We need the body of a beetle-shaped toy robot: it is both the chassis and the carrier of the circuit. Datum: centreline, y = 0 at the middle legs, head toward -y.

- Six upright legs, 1.6 mm thick with 1.7 mm slots, enter the rim. Their notches bottom at (±19.1, -27.6) heading 24° forward of square, (±32.2, 0) square, and (±17.6, 42.0) heading 49.5° back.
- Motor caps stand at x = ±35.0 near y = 8.
- A 45 x 34.5 breadboard sits on top, centred at y = 10.8.
- Leads to take: 40 from chips, 9 round of 0.5 mm, 58 pins up to 0.64 mm square on sockets, headers and switch, and 2 battery wires.

A hand presses the breadboard with 40 N while the robot stands on two points 60 mm either side of the centreline. Indoor use. Length limit 125 mm, antennae included. 5,000 a year.

Chassis and circuit in one piece means a circuit board: FR4, 1.6 mm thick to enter the 1.7 mm slots, then etched, drilled and routed.

The push stresses it most near the middle legs. With the hand at the breadboard's edge, one side carries 27.5 N. At x = 26 mm a column of socket holes leaves about 49 mm of board: 27.5 N × 34 mm / 21 mm³ = 45 MPa on average, which leaves room for peaks.

The outline is a beetle 113 mm long with its antennae. It is 69 mm wide, which keeps 0.5 mm from the motor caps. Inside corners have the router's 0.5 mm radius. Six notches, 1.7 mm wide, locate the legs, and their mouths are rounded 0.3 mm to lead them in.

The leads take three hole sizes: 0.8 mm for chips, 0.9 mm for round leads and 1.0 mm for pins and battery wires. A 0.64 mm square pin measures 0.91 mm across its corners, so it drops in.

Six perforated tabs hold the board in its panel and leave bites only 0.15 mm deep in the rim. Their holes are 0.5 mm, pitched at 0.8 mm and centred 0.1 mm outside the rim, which leaves 0.3 mm of board between them. At that pitch 1.0 mm holes, as for the pins, would overlap by 0.2 mm and cut the tabs through.

The model, in CadQuery:

```python
"""Body board."""

import math

import cadquery as cq

PITCH = 2.54
BOARD_T = 1.6
ROUT_R = 0.5  # inside corners that the router leaves
NOSE_Y, TAIL_Y, TAIL_BULGE = -49.6, 54, 0.4
FEELER_IN = [(4, -48.6), (7, -54.1), (15.5, -57.9)]
FEELER_OUT = [(15.5, -55.4), (8.4, -52.4), (6.2, -47)]
KNOB_AT, KNOB_R = (16.8, -56.5), 2.6
CHEEK = (13.9, -40.3)
FLANK = [(16.8, -32.4), (26.3, -21.4), (32.6, -7), (34.5, 7.5), (32.1, 22.8), (25.8, 35.6), (14.6, 46.9)]
BREAK_OFFS, BITES, BITE_PITCH, BITE_R, BITE_DEEP = (8.2, 40.2, 87.2), 5, 0.8, 0.25, 0.15  # perforated tabs that hold it in the panel, along the flank; 0.3 of board stays between their holes
LEFT_ROOTS = {"front": ((12.2, -24.5), -24), "middle": ((26, 0), 0), "rear": ((12.7, 36.2), 49.5)}  # place and sweep
SLOT_W, SLOT_LEAD_IN = BOARD_T + 0.1, 0.3
CORNER_GRIP, MIDDLE_GRIP = 7.6, 6.2  # from the root to the notch
PIN_HOLE = 1
DIP_HOLE = 0.8
DIP_ROWS = 7.62
LEAD_HOLE = 0.9
HEAD_TIMER_Y, SHOULDER_X, SHOULDER_Y = -29, 16.7, -15.7
BESIDE = 6.7  # from a chip's middle to its sockets
COUNTER_Y = 37.8
RAIL_X, RAIL_Y = 26, 14.4
RIM_PINS = [(27.7, -12.5), (31.2, 11.1), (21, 36.8)]
HEAD_PINS = {"receiver": (-3.7, -41.3), "blue eye": (-3.7, -36.6), "red eye": (3.7, -36.6), "blink": (0, -38.2), "discharge": (-6.8, -27.7), "sounder": (6.9, -9.8)}
EYE_X = 10.3
EYE_Y = -32.3
RECEIVER_Y = -44.7
SOUNDER_PITCH = 7.6
SWITCH_Y = 47.2
SWITCH_PITCH = 3
SUPPLY_AT = (-16.6, 33.4)
SUPPLY_PITCH = 4
SIDES = (1, -1)


def polar(length, degrees):
    return cq.Vector(length * math.cos(math.radians(degrees)), length * math.sin(math.radians(degrees)), 0)


def row(centre, count, degrees=0, pitch=PITCH):
    return [cq.Vector(centre) + polar((k - (count - 1) / 2) * pitch, degrees) for k in range(count)]


def dip(centre, count, degrees):
    """The pins of a dual in-line case, in their order."""
    side = polar(DIP_ROWS / 2, degrees - 90)
    return row(cq.Vector(centre) + side, count // 2, degrees) + row(cq.Vector(centre) - side, count // 2, degrees + 180)


def round_corners(wire, spots, radius):
    corners = [min(wire.Vertices(), key=lambda v: (v.Center() - cq.Vector(spot)).Length) for spot in spots]
    return wire.fillet2D(radius, corners)


ROOTS = {name: [cq.Location((side * x, y, 0), (0, 0, 90 - side * (90 - sweep))) for side in SIDES] for name, ((x, y), sweep) in LEFT_ROOTS.items()}
NOTCHES = [root * cq.Location((MIDDLE_GRIP if name == "middle" else CORNER_GRIP, 0, 0)) for name, pair in ROOTS.items() for root in pair]
CHIPS = {"eye timer": dip((0, HEAD_TIMER_Y), 8, 90), "left timer": dip((SHOULDER_X, SHOULDER_Y), 8, 90),
         "right timer": dip((-SHOULDER_X, SHOULDER_Y), 8, 90), "counter": dip((0, COUNTER_Y), 16, 180)}
SOCKETS = {"plus": row((RAIL_X, RAIL_Y), 8, 90), "minus": row((-RAIL_X, RAIL_Y), 8, 90),
           "counter rear": row((0, COUNTER_Y + BESIDE), 8, 180), "counter front": row((0, COUNTER_Y - BESIDE), 8, 0),
           "eye timer": row((BESIDE, HEAD_TIMER_Y), 2, 90),
           "left outer": row((SHOULDER_X + BESIDE, SHOULDER_Y), 2, 90), "left inner": row((SHOULDER_X - BESIDE, SHOULDER_Y), 2, 90),
           "right inner": row((BESIDE - SHOULDER_X, SHOULDER_Y), 2, 90), "right outer": row((-SHOULDER_X - BESIDE, SHOULDER_Y + PITCH / 2), 3, 90)}
SINGLE_PINS = [*map(cq.Vector, HEAD_PINS.values()), *(cq.Vector(side * x, y, 0) for side in SIDES for x, y in RIM_PINS)]
EYE_HOLES = [row((side * EYE_X, EYE_Y), 2, 180) for side in SIDES]
RECEIVER_HOLES = row((0, RECEIVER_Y), 3)
SOUNDER_HOLES = row((0, SHOULDER_Y), 2, 180, SOUNDER_PITCH)
SWITCH_HOLES = row((0, SWITCH_Y), 3, 0, SWITCH_PITCH)
SUPPLY_HOLES = row(SUPPLY_AT, 2, 0, SUPPLY_PITCH)

rim = (
    cq.Workplane("XY")
    .moveTo(*FEELER_IN[0])
    .threePointArc(*FEELER_IN[1:])
    .lineTo(*FEELER_OUT[0])
    .threePointArc(*FEELER_OUT[1:])
    .threePointArc(CHEEK, FLANK[0])
    .threePointArc(*FLANK[1:3])
    .threePointArc(*FLANK[3:5])
    .threePointArc(*FLANK[5:7])
    .sagittaArc((0, TAIL_Y), -TAIL_BULGE)
    .wire()
    .val()
)
nose = cq.Edge.makeThreePointArc(cq.Vector(-FEELER_IN[0][0], FEELER_IN[0][1], 0), cq.Vector(0, NOSE_Y, 0), cq.Vector(FEELER_IN[0]))
outline = cq.Wire.assembleEdges([*rim.Edges(), *reversed(rim.mirror("YZ").Edges()), nose])

knobs = cq.Workplane("XY").pushPoints([(side * KNOB_AT[0], KNOB_AT[1]) for side in SIDES]).circle(KNOB_R).extrude(BOARD_T)
blank = cq.Workplane("XY").add(outline).toPending().extrude(BOARD_T).union(knobs)
slot = cq.Workplane("XY").moveTo(SLOT_W, 0).rect(2 * SLOT_W, SLOT_W).extrude(BOARD_T).edges("|Z").fillet(ROUT_R).val()
for notch in NOTCHES:
    blank = blank.cut(cq.Workplane(obj=slot.moved(notch)))

plan = blank.faces("<Z").wires().val()
plan = round_corners(plan, [(side * x, y) for side in SIDES for x, y in (FEELER_IN[0], FEELER_OUT[2], FLANK[0])], ROUT_R)
plan = round_corners(plan, [(side * (KNOB_AT[0] - KNOB_R), KNOB_AT[1] + k * KNOB_R / 2) for side in SIDES for k in SIDES], ROUT_R)
plan = round_corners(plan, [(notch * cq.Location((SLOT_W, side * SLOT_W / 2, 0))).toTuple()[0] for notch in NOTCHES for side in SIDES], SLOT_LEAD_IN)
body = cq.Workplane("XY").add(plan).toPending().extrude(BOARD_T)

flank = cq.Wire.assembleEdges([cq.Edge.makeThreePointArc(*map(cq.Vector, FLANK[k:k + 3])) for k in (0, 2, 4)])
along = [(start + k * BITE_PITCH) / flank.Length() for start in BREAK_OFFS for k in range(BITES)]
bites = []
for t in along:
    tangent = flank.tangentAt(t)
    bites.append(flank.positionAt(t) + cq.Vector(tangent.y, -tangent.x, 0) * (BITE_R - BITE_DEEP))
body = body.pushPoints([(side * bite.x, bite.y) for side in SIDES for bite in bites]).circle(BITE_R).cutBlind(BOARD_T)

for diameter, groups in ((DIP_HOLE, CHIPS.values()), (LEAD_HOLE, [*EYE_HOLES, RECEIVER_HOLES, SOUNDER_HOLES]),
                         (PIN_HOLE, [*SOCKETS.values(), SINGLE_PINS, SWITCH_HOLES, SUPPLY_HOLES])):
    body = body.pushPoints([spot for group in groups for spot in group]).circle(diameter / 2).cutBlind(BOARD_T)

result = body
```
